This panel fills the opening in the front of a delivery robot's chassis cover and gives a depth camera its view. With it and the camera off, a technician takes the laser scanner out forward.

Positions in mm from the floor under the chassis middle, x forward, z up. Seen from the side, the opening's edge runs through (178, 206), (208, 196), (246, 120) and (290, 117), with R25 at the two middle corners. The cover around it follows a 540 x 490 plan, inset 6 at z = 85 and 9 at z = 193, then a shoulder to 18 at z = 202. A deck rim lies above z = 202.3. The top plate's underside is at z = 186, with M4 threads at x = 237, y = ±130, reached from below.

The camera looks 25 degrees upward through a clear pane 82 x 28, whose front face is centred at x = 247, z = 157. The pane needs a seat and a 76 x 22 view.

Expect splashes and light knocks. Volume: 2,000 a year.

A curved face, a tilted camera seat and two fixing lugs in one piece make this a moulding, in ABS with walls of 3 to 3.5 mm.

The surface lies 2 mm inside the cover's, and the edge keeps 0.3 to 0.4 mm from the opening. A small misfit between the two mouldings then reads as a step and not as a bad joint.

The camera sits behind a niche. Its 3 mm floor is parallel to the camera, so the pane lies flat on its back and the view passes square through it. The niche widens from 90 x 36 at the floor to about 96 x 44 at the mouth, and a 76 mm wide window opens in the floor. That leaves the pane a 3 mm lap for tape. The niche's edges are coved at R1.5 for wiping.

Two lugs, 16 mm wide, lie under the top plate. Their 4.5 mm slots are open toward the rear, so the panel comes away forward once two screws are loosened.

CAD program (build123d, mm):

```python
"""Nose panel."""

from functools import cache
from math import cos, radians, sin, tan
from build123d import *

WALL = 3
COVE = WALL / 2  # in the inside corners between a moulding's walls
DRAFT, LEAST_DRAFT = 1, 0.6
SHUT_OFF = 4  # the lean of edges along which steel shuts on steel
GAP = 0.3
THIN = 1.9
CLEAR = {2.9: 3.4, 3: 3.4, 3.5: 4, 4: 4.5, 5: 5.5, 6: 6.6, 8: 9}
LUG_W = 16
SIDE_R, SIDE_LEAD = 3000, 1.5
CHASSIS = (270, 245, 86, 1600)
COVER = [(85.3, 6), (193, 9), (202, 18)]
COVER_ROOM = [(87.3, 9), (192, 12.5), (200, 20.5)]
NOSE_SINK = 2
NOSE_EDGE = [(178, 206), (208, 196), (246, 120), (290, 117)]
WINDOW = (76, 22)
PANE_T = 1
CAMERA_FACE, NOSE_NICHE = (90, 36, 8), (98, 48, 263, 160)  # the niche's section 3 mm ahead of the panel's face, with its x and z
COVER_LUG = (237, 130)
FRONT = 1
TOP_Z = 186
CAMERA = (80, 20, 16)
NOSE_TILT = 25
GASKET_T, GASKET_SQUEEZE = 3, 1
NOSE_BEND_X = 212
NOSE_CAMERA_DOWN = 40


def both(points):
    return [(x, side * y) for x, y in points for side in (1, -1)]


def facing(end, x):
    """A plane across the robot at end * x, whose normal points to that end and whose y is up."""
    return Plane((end * x, 0, 0), x_dir=(0, end, 0), z_dir=(end, 0, 0))


@cache
def plan(size, inset=0, end=FRONT, start=0):
    """Half of a plan, from x = start to one end."""
    length, width, corner, crown = size
    lead = radians(SIDE_LEAD)
    with BuildSketch() as half:
        with Locations((start, 0)):
            Rectangle(length - inset - start + (5 if crown else 0), 3 * width, align=(Align.MIN, Align.CENTER))
        for centre in both([(-SIDE_R * sin(lead), width - SIDE_R * cos(lead))]):
            with Locations(centre):
                Circle(SIDE_R - inset, mode=Mode.INTERSECT)
        if crown:
            with Locations(Location((length - crown, 0), 180)):
                Circle(crown - inset, mode=Mode.INTERSECT)
        fillet(half.vertices().sort_by(Axis.X)[-2:], corner - inset)
    return half.face().rotate(Axis.Z, 90 - 90 * end)


def stack(outline, rows, plane=Plane.XY):
    """A ruled loft through outline(inset) at each (height, inset)."""
    with BuildPart() as solid:
        loft([plane.offset(z) * outline(inset) for z, inset in rows], ruled=True)
    return solid.part


def tub(size, rows, end, start=0, more=0):
    return stack(lambda inset: plan(size, inset + more, end, start), rows)


def rounded(length, width, radius):
    def outline(inset):
        with BuildSketch() as sketch:
            RectangleRounded(length - 2 * inset, width - 2 * inset, radius - inset)
        return sketch.face()

    return outline


def tapered(length, width, radius, depth, plane, draft=3):
    """A window, pad or rib that grows along the plane's normal."""
    return stack(rounded(length, width, radius), [(0, 0), (depth, -depth * tan(radians(draft)))], plane)


def lug(end, x, y, z, reach, bore=CLEAR[4]):
    """A foot for a screw or peg at (end * x, y), which grows outward into its shell's wall; it is slotted, or left whole to be drilled."""
    slope, slot = tan(radians(LEAST_DRAFT)), bore / 2
    with BuildPart() as foot:
        for along in (-5 if bore else -LUG_W / 2, reach):
            with BuildSketch(facing(end, x + along)):
                with Locations((end * y, z + WALL / 2)):
                    Rectangle(LUG_W + 2 * along * slope, WALL + 2 * (along - 1) * slope)
        loft(ruled=True)
        if bore:
            with BuildSketch(Plane((end * x, y, z), x_dir=(end, 0, 0))):
                Circle(slot)
                Polygon((-6, -slot - GAP), (0, -slot), (0, slot), (-6, slot + GAP), align=None)
            extrude(amount=2 * WALL, both=True, mode=Mode.SUBTRACT)
    return foot.part


def wall(rows, room, end, fittings=(), more=0, coves=()):
    """Half a ring of chassis wall, swept round the plan, with the lugs and pads on its inside; it is coved under its shoulder, and at the rows named in coves."""
    path, hand = open_edge(CHASSIS)
    inward = ((path % 0) * hand).rotate(Axis.Z, 90)
    with BuildPart() as swept:
        with BuildSketch(Plane(path @ 0, x_dir=inward, z_dir=inward.rotate(Axis.Z, -90))) as section:
            Polygon(*[(inset + more, z) for z, inset in room + rows[::-1]], align=None)
            for z, inset in [room[1], *coves]:
                fillet(section.vertices().sort_by_distance((inset + more, z))[0], COVE)
        sweep(path=path)
        split(bisect_by=Plane.YZ.offset(GAP / 2))
    within = tub(CHASSIS, room, end, 0, more - 1.5)
    with BuildPart() as ring:
        add(swept.part.rotate(Axis.Z, 90 - 90 * end))
        for fitting in fittings:
            add(fitting & within)
    return ring.part


def nose_zone(shift):
    with BuildPart() as zone:
        with BuildSketch(Plane.XZ) as outline:
            with Locations((shift, shift)):
                Polygon(*NOSE_EDGE, (NOSE_EDGE[-1][0], NOSE_EDGE[0][1] + (NOSE_EDGE[-1][0] - NOSE_EDGE[0][0]) * tan(radians(SHUT_OFF))), align=None)
            fillet(outline.vertices().sort_by(Axis.X)[1:3], 25)
        extrude(amount=CHASSIS[1], both=True)
    return zone.part


def ahead(x, z, y=0):
    return Plane(facing(FRONT, x) * Pos(y, z))


def tilted_seat(x, z, way, along, angle):
    """The front face of a camera tab that leaves its bend at (x, z), upward (1) or downward (-1), and leans forward."""
    tilt = radians(angle)
    run, normal = Vector(sin(tilt), 0, way * cos(tilt)), Vector(cos(tilt), 0, -way * sin(tilt))
    middle = Vector(x, 0, z) + run * along
    tip = middle + run * (CAMERA[1] / 2 - 2)
    return Plane(middle + normal * THIN / 2, x_dir=(0, 1, 0), z_dir=normal), (tip.X, tip.Z)


NOSE_CAMERA, NOSE_TIP = tilted_seat(NOSE_BEND_X, TOP_Z - THIN / 2, -1, NOSE_CAMERA_DOWN, NOSE_TILT)
PANE_OUT = CAMERA[2] + GASKET_T - GASKET_SQUEEZE


def camera_pod(camera, foot, inset=0, back=0):
    """A hood or niche, from a face that lies parallel to the camera's to its upright foot in the wall."""
    length, width, x, z = foot
    face = camera.offset(PANE_OUT + PANE_T + (0 if inset else WALL))
    with BuildPart() as pod:
        loft([face * rounded(*CAMERA_FACE)(inset), ahead(x - back, z) * rounded(length, width, CAMERA_FACE[2])(inset)], ruled=True)
    return pod.part


def camera_window(camera):
    middle = camera.offset(PANE_OUT + PANE_T).origin
    return tapered(WINDOW[0], WINDOW[1] * camera.z_dir.X, 5, 30, ahead(middle.X - 12, middle.Z), DRAFT)


def open_edge(size):
    """The line of a half plan, from its right side round the end to its left."""
    line = Wire(plan(size, 0, FRONT, -12).edges().sort_by(Axis.X)[1:])
    return line, 1 if line.position_at(1).Y > 0 else -1


lugs = [lug(FRONT, x, y, TOP_Z - WALL, 30) for x, y in both([COVER_LUG])]
with BuildPart() as niche:
    add(camera_pod(NOSE_CAMERA, NOSE_NICHE))
    fillet(niche.faces().filter_by(NOSE_CAMERA)[0].edges(), COVE)
with BuildPart() as nose:
    add(wall(COVER, COVER_ROOM, FRONT, [*lugs, camera_pod(NOSE_CAMERA, NOSE_NICHE, -WALL)], more=NOSE_SINK))
    root = max((wire for face in nose.faces() for wire in face.inner_wires()), key=lambda wire: wire.length)
    fillet(root.edges(), COVE)
    add(nose_zone(GAP), mode=Mode.INTERSECT)
    add([niche.part, camera_window(NOSE_CAMERA)], mode=Mode.SUBTRACT)

result = nose.part
```
